Four M2 × 12 pan screws hold a printed foot on a platform from below. You design the plate that lies between their heads and the platform's underside.

Measure from the platform's top, with the air tube's hole, 10 mm across, at x = 0, y = 0. The platform is 5.5 mm thick and the foot above it 2.5 mm. The screws stand on an 18 mm square centred at x = 1. Their heads are 4 mm across and 1.6 mm high. The screw ends should come about 2 mm out of the foot, so that the nuts sunk in its top are fully engaged. Behind x = -14 a bracket takes up the space. A push of 100 N on the foot puts some 25 to 35 N on a screw. Ten are needed a year.

The screw length settles the thickness. Of 12 mm, the platform and foot take 8 and the projecting end 2, which leaves 2 mm under each head. I take a 2.5 mm plate and mill two straight grooves, 0.5 mm deep and 5 mm wide, each of which seats two heads. A groove is one pass of the cutter, where four round seats would be four separate cuts.

Aluminium 6061-T6 bears 35 N under a 4 mm head without trouble. The plate runs from x = -11.5 to 17.5 and is 25 mm wide, which surrounds all four screws and stays clear of the bracket. It repeats the 10 mm tube hole and has 2.4 mm screw holes. The lower edge is chamfered by 0.8 mm for the fingers that reach underneath.

The model, in FreeCAD:

```python
"""Backing plate. Lies under the platform; the heads of the foot's screws sit in its two grooves."""

import FreeCAD as App
import Part
from FreeCAD import Vector

FOOT_X = 1
FOOT_W = 25
FOOT_SCREWS = 18
PLATFORM_T = 5.5
TUBE_HOLE_D = 10
BACKING_BACK, BACKING_FRONT, BACKING_T = -11.5, 17.5, 2.5
BACKING_CHAMFER, BACKING_CORNER_R = 0.8, 1
GROOVE_W, GROOVE_DEPTH = 5, 0.5
FOOT_SCREW = (2, 12, 4, 1.6)
CLEARANCE = {1.6: 1.8, 2: 2.4, 5: 5.5}
FOOT_HOLES = [(FOOT_X + i * FOOT_SCREWS / 2, j * FOOT_SCREWS / 2) for i in (-1, 1) for j in (-1, 1)]

bottom = -PLATFORM_T - BACKING_T


def hole(x, y, d):
    return Part.makeCylinder(d / 2, BACKING_T + 2, Vector(x, y, bottom - 1))


plate = Part.makeBox(BACKING_FRONT - BACKING_BACK, FOOT_W, BACKING_T, Vector(BACKING_BACK, -FOOT_W / 2, bottom))
corners = [e for e in plate.Edges if abs(e.CenterOfMass.z - bottom - BACKING_T / 2) < 0.01]
plate = plate.makeFillet(BACKING_CORNER_R, corners)
rim = [e for e in plate.Edges if abs(e.CenterOfMass.z - bottom) < 0.01]
plate = plate.makeChamfer(BACKING_CHAMFER, rim)

grooves = [
    Part.makeBox(GROOVE_W, FOOT_W, GROOVE_DEPTH, Vector(x - GROOVE_W / 2, -FOOT_W / 2, bottom))
    for x, y in FOOT_HOLES if y > 0
]
plate = plate.cut(grooves)
holes = [hole(0, 0, TUBE_HOLE_D)]
holes += [hole(x, y, CLEARANCE[FOOT_SCREW[0]]) for x, y in FOOT_HOLES]
plate = plate.cut(holes)

result = plate
Part.show(result)
```
